On each arm of a quadcopter three motor wires lie side by side under the propeller's wash, and something must hold them down and shield them while a mechanic can still see them. The arm is 10 mm wide and 4 mm thick with a flat top; the wires are 2.3 mm in diameter, 2.5 mm apart, and reach 2.5 mm above it. Along the arm there is free room from 48 to 80 mm from the motor's axis, and the propeller turns more than 20 mm above. No load but air and vibration. Yearly need: 2,400.

Seeing the wires means a clear plastic, and 2,400 a year justifies a small mould, so this is a polycarbonate saddle.

It is 15 mm long, about half the free room, which is enough to hold the wires flat. Inside it is 2.8 mm high above the arm, 0.3 mm more than the wires need, so it goes on without pinching them. The skirts reach 1.5 mm down the arm's sides with about 0.1 mm of clearance each. They keep it square on the arm and take any side push, but they are loose and have no catch, and no face rests on the arm's top for tape to grip. By itself the cover could slide along the arm or shake off under the propeller. So a 2.5 mm cable tie goes round its middle and the arm, with the tie's head underneath, drawn just snug: the roof then comes down those 0.3 mm and rests on the wires without crushing them. On a smooth roof the tie could creep the 6 mm to either end and let go, so it lies in a groove 3 mm wide and 0.3 mm deep.

Roof and skirts are both about 1.1 mm thick, so it fills and cools evenly; only under the narrow groove is the roof 0.8 mm. The inside opens slightly toward the bottom, the outside has 1 degree of draft and the groove is open at the top, so a plain two-part mould is enough. The long top edges are rounded to 1.5 mm.

The model, in CadQuery:

```python
"""Wire cover. A clear saddle over the phase wires.
x runs along the arm from the cover's own middle, not from the motor's axis; z = 0 is the arm's top."""

import cadquery as cq

ARM_W = 10
COVER_L = 15
COVER_H = 3.9
COVER_SKIRT = 1.5
GROOVE_W, GROOVE_DEPTH = 3, 0.3  # for a 2.5 mm cable tie

part = (
    cq.Workplane("XY")
    .workplane(offset=-COVER_SKIRT)
    .rect(COVER_L, ARM_W + 2.4)
    .extrude(COVER_SKIRT + COVER_H, taper=1)
    .faces(">Z")
    .edges("|X")
    .fillet(1.5)
)

inside = (
    cq.Workplane("YZ")
    .polyline([
        (ARM_W / 2 + 0.12, -COVER_SKIRT),
        (ARM_W / 2 + 0.04, COVER_H - 1.1),
        (-ARM_W / 2 - 0.04, COVER_H - 1.1),
        (-ARM_W / 2 - 0.12, -COVER_SKIRT),
    ])
    .close()
    .extrude(COVER_L, both=True)
    .faces(">Z")
    .edges("|X")
    .fillet(0.6)
)
part = part.cut(inside)

# groove for the tie that goes round cover and arm
groove = cq.Workplane("XY", origin=(0, 0, COVER_H)).box(GROOVE_W, 2 * ARM_W, 2 * GROOVE_DEPTH)
part = part.cut(groove)

result = part
```
